This part forms the bay into which a robot vacuum backs, and carries the station's pumps. Positions are x from the station's back, y from its middle, z up. It stands on a base at z 20.5, 404.6 wide (screws at x 74, y ±40, ±170), and ends before x 232.7. The robot's skirt stops at x 104, y ±70 with 7 N; its top behind lies at z 114.1. The rear wall takes water nozzles (7 mm holes at y −6, z 70.7; y 6, z 57.8), contacts (y ±26, z 103), infrared eyes (y ±16, z 70.7), a 32 mm dust hose (z 93.7) and a 50 × 13 dryer nozzle (y −105, on the base). Pump ears sit at z 146, x 180, 18 either side of y 60, 105, 150, a drain valve's likewise at y 5, and a hose tee's lug at z 146, x 105, y 43. A hose of 4 mm bore drains the tank well above through this part, at x 78, y 117, into the base's sump. An 80 mm mains blower rests at x 130, y −90, z 250. Shell screws: x 228, y ±188, z 152. Yearly: 50,000.

Bay, stops and pump deck are one moulding, so the nozzles and the ribs that place the robot share one tool. The mains blower rests on it, hence flame-retardant ABS V0, with 3 mm walls.

The mould opens upward. The bay is cored from below; bosses, lugs and the blower's saddle rise from the roof. The lugs' screw holes are open at the top and need no slide. One slide forms the rear wall's holes and the dust spigot, which is 33.1 mm across to hold the hose.

Two ribs at y ±70 taper from x 104.9 under the roof to 104.1 at the robot's skirt, which they stop. A runner under the roof, at z 114.6, leaves 0.5 mm over the robot's back and has a 20° lead-in, so the robot cannot lift off the nozzles' height. The roof itself lies at z 135, well clear.

The part in FreeCAD (millimetres):

```python
"""Bay liner."""

import math
import FreeCAD as App
import Part
from FreeCAD import Vector

DRAFT = 0.5  # least draft of the mouldings
THICK = 3  # walls of the station's large mouldings
SIDES = (1, -1)  # left, right
PILOT, CLEAR, BOSS_D = 2.4, 3.2, 6.2  # for 2.9 thread-forming screws
SMALL_PILOT = 1.85
SMALL_BOSS_D = 4.6
GLUE_GAP = 0.1
LARGE_HOSE = (4, 6)
CLIP_SEAT = 3.5  # from a spigot's tip to the middle of its clip
PARK_X, PARK_Z, PITCH = 263, 19.5, 2.5  # where the parked robot stands, nose down
ROBOT = App.Placement(Vector(PARK_X, 0, PARK_Z), App.Rotation(Vector(0, 1, 0), PITCH))
DOCK_X = -170
FILL, DRAIN, RECEIVER, SENDER = (-6, 44), (6, 31), (16, 44), (-16, 44)  # y and z on the dock plate
PLATE_Y = 26
FOOT_X = 232.5
BASE_HALF = 202.3
BASE_Z = 20.5
BAY_X, BAY_Z = 86, 135
GUIDE_X, GUIDE_Y = 104.9, 70  # two ribs stop the robot's back
RUNNER_X, RUNNER_Z, RUNNER_LEAD = 128, 114.6, 20  # a runner holds the robot's back down as it docks, so that its valves meet the nozzles
WELL_DRAIN = (78, 117)
LINER_SCREWS = [(74, y) for y in (-170, -40, 40, 170)]
LUG_SCREWS, LUG_X = [(s * 188, 152) for s in SIDES], 228
HOSE_D = 32
HOSE_Z = (93.7, 293)
BLOWER = (-90, 250)
STATION_PUMPS = (60, 105, 150)
DRAIN_VALVE_Y, TEE = 5, (105, 53)
PUMP_EAR, PUMP_EAR_Z = (180, 18), 146
PUMP_SCREWS = [(PUMP_EAR[0], y + s * PUMP_EAR[1]) for y in (*STATION_PUMPS, DRAIN_VALVE_Y) for s in SIDES] + [(TEE[0], TEE[1] - 10)]
DRYER_Y = -105
CONTACT_FOOT = 14
CONTACT_Z = 95
CONTACT_HOLE = 8
WAYS = {"x": Vector(1, 0, 0), "z": Vector(0, 0, 1)}


def tan(angle):
    return math.tan(math.radians(angle))


def rect(x0, x1, y0, y1, z, r=0):
    """A rectangular wire at height z, with corners of radius r."""
    if not r:
        return Part.makePolygon([Vector(x0, y0, z), Vector(x1, y0, z), Vector(x1, y1, z), Vector(x0, y1, z), Vector(x0, y0, z)])
    corners = ((x1 - r, y1 - r, 0), (x0 + r, y1 - r, 90), (x0 + r, y0 + r, 180), (x1 - r, y0 + r, 270))
    arcs = [Part.makeCircle(r, Vector(x, y, z), Vector(0, 0, 1), angle, angle + 90) for x, y, angle in corners]
    edges = []
    for arc, after in zip(arcs, arcs[1:] + arcs[:1]):
        edges += [arc, Part.makeLine(arc.valueAt(arc.LastParameter), after.valueAt(after.FirstParameter))]
    return Part.Wire(edges)


def block(x0, x1, y0, y1, a, b, r=0):
    """A rectangular block from height a to b; it narrows toward b by the draft."""
    inset = abs(b - a) * tan(DRAFT)
    root = rect(x0, x1, y0, y1, a, r)
    tip = rect(x0 + inset, x1 - inset, y0 + inset, y1 - inset, b, r - inset if r else 0)
    return Part.makeLoft([root, tip], True, True)


def pin(d, at, a, b, axis="z", draft=DRAFT):
    """A round pin at (x, y) or (y, z), from a to b along the axis; it narrows toward b by the draft."""
    way = WAYS[axis] * math.copysign(1, b - a)
    base = Vector(a, at[0], at[1]) if axis == "x" else Vector(at[0], at[1], a)
    length = abs(b - a)
    if not draft:
        return Part.makeCylinder(d / 2, length, base, way)
    return Part.makeCone(d / 2, d / 2 - length * tan(draft), length, base, way)


def stub(hose, at, root, tip):
    """A moulded spigot, 1 mm over the hose's bore where its spring clip sits, with a conical tip."""
    d, neck = hose[0] + 1 + 2 * (abs(tip - root) - CLIP_SEAT) * tan(DRAFT), tip - math.copysign(1.5, tip - root)
    return [pin(d, at, root, neck), pin(d - 2 * abs(neck - root) * tan(DRAFT), at, neck, tip, draft=10)]


def passage(hose):
    """The bore of that hose's spigots."""
    return hose[0] - 0.7


def docked(y, z):
    """Where a place on the parked robot's dock plate meets the station: (y, z)."""
    return y, round(ROBOT.multVec(Vector(DOCK_X + 3, y, z)).z, 1)


def liner_cores():
    """The pins of the slide that forms the bay's rear wall."""
    round_holes = [(d, docked(*at)) for d, pair in ((7, (FILL, DRAIN)), (5 + GLUE_GAP, (RECEIVER, SENDER))) for at in pair] + [(d, (s * PLATE_Y, CONTACT_Z + z)) for s in SIDES for d, z in ((SMALL_PILOT, CONTACT_HOLE), (4, CONTACT_FOOT))]
    return [pin(d, at, 20, BAY_X + 2, "x", 0) for d, at in round_holes] + [pin(HOSE_D - 3, (0, HOSE_Z[0]), 20, BAY_X + 2, "x")]


def runner_side(toe, back, roof):
    """The runner's side view, 6 mm thick, with a radius of 20 where its lead begins."""
    r, lead = 20, math.radians(RUNNER_LEAD)
    reach = r * math.tan(lead / 2)
    start = Vector(RUNNER_X - reach, -3, RUNNER_Z)
    middle = start + Vector(r * math.sin(lead / 2), 0, r - r * math.cos(lead / 2))
    end = Vector(RUNNER_X + reach * math.cos(lead), -3, RUNNER_Z + reach * math.sin(lead))
    arc = Part.Arc(start, middle, end).toShape()
    rest = Part.makePolygon([end, Vector(toe, -3, roof), Vector(back, -3, roof), Vector(back, -3, RUNNER_Z), start])
    return Part.Face(Part.Wire([arc] + rest.Edges)).extrude(Vector(0, 6, 0))


def lug_slot(y, z):
    """A slot for a lug's screw, open at the top and slightly wider there."""
    x, r0, r1, rise = LUG_X - 4, CLEAR / 2, CLEAR / 2 + 0.2, 10
    sine = (r0 - r1) / rise
    cosine = math.sqrt(1 - sine ** 2)
    left, right = [Vector(x, y + s * r0 * cosine, z + r0 * sine) for s in (-1, 1)]
    top_left, top_right = [Vector(x, y + s * r1 * cosine, z + rise + r1 * sine) for s in (-1, 1)]
    arc = Part.Arc(left, Vector(x, y, z - r0), right).toShape()
    rest = Part.makePolygon([right, top_right, top_left, left])
    return Part.Face(Part.Wire([arc] + rest.Edges)).extrude(Vector(5, 0, 0))


roof, back = BAY_Z + THICK, BAY_X - THICK
liner = block(back, FOOT_X, -BASE_HALF, BASE_HALF, BASE_Z, roof, 3)
liner = liner.cut(block(BAY_X, FOOT_X + 20, THICK - BASE_HALF, BASE_HALF - THICK, BASE_Z - 0.01, BAY_Z, 2))

pads = [block(68, back + 1, y0, y1, BASE_Z, BASE_Z + THICK, 2) for y0, y1 in ((-185, -155), (-55, 55), (155, 185))]
pads.append(block(WELL_DRAIN[0] - 4.5, back + 1, WELL_DRAIN[1] - 6, WELL_DRAIN[1] + 6, BASE_Z, BASE_Z + THICK, 2))  # the tank well drains through this lug into the sump
pads += stub(LARGE_HOSE, WELL_DRAIN, BASE_Z + 1, BASE_Z + THICK + 8)
pads += [block(back + 1, GUIDE_X, s * GUIDE_Y - 1.8, s * GUIDE_Y + 1.8, BAY_Z + 1, BASE_Z + 22) for s in SIDES]
toe = RUNNER_X + (roof - RUNNER_Z) / tan(RUNNER_LEAD)
runner = block(back + 1.5, toe, -1.3, 1.3, BAY_Z + 1, RUNNER_Z)
pads += runner.common(runner_side(toe, back, roof)).Solids
pads.append(pin(HOSE_D + 1.1, (0, HOSE_Z[0]), back + 1.5, back - 14, "x"))
pads += [pin(SMALL_BOSS_D + 0.2, (s * PLATE_Y, CONTACT_Z + CONTACT_HOLE), back + 1.5, back - 4, "x") for s in SIDES]
# on the roof: the blower's saddle, bosses for pumps, valve and tee, and lugs for the shell
saddle = block(128.7, 131.3, BLOWER[0] - 26, BLOWER[0] + 26, roof - 1, BLOWER[1] - 31)
pads += saddle.cut(pin(80.1, BLOWER, 120, 140, "x", 0)).Solids
pads += [block(118, 142, BLOWER[0] + s * 20 - 1, BLOWER[0] + s * 20 + 1, roof - 1, roof + 40) for s in SIDES]
pads += [pin(BOSS_D + 0.2, at, roof - 1, PUMP_EAR_Z) for at in PUMP_SCREWS]
pads += [block(LUG_X - 2.7, LUG_X + 0.12, y - 7, y + 7, roof - 1, LUG_SCREWS[0][1] + 5) for y, _ in LUG_SCREWS]
liner = liner.fuse(pads).removeSplitter()

pockets = [pin(passage(LARGE_HOSE), WELL_DRAIN, BASE_Z - 1, BASE_Z + 12, draft=0)]
pockets += [lug_slot(y, z) for y, z in LUG_SCREWS]
pockets.append(block(back - 1, BAY_X + 2, DRYER_Y - 26, DRYER_Y + 26, BASE_Z - 1, BASE_Z + 13.5))  # the dryer's nozzle
pockets += [pin(CLEAR, at, BASE_Z - 1, BASE_Z + 4, draft=0) for at in LINER_SCREWS]
pockets += [pin(PILOT, at, PUMP_EAR_Z + 1, roof - 0.5, draft=0) for at in PUMP_SCREWS]
pockets += liner_cores()

result = liner.cut(pockets).removeSplitter()
Part.show(result)
```
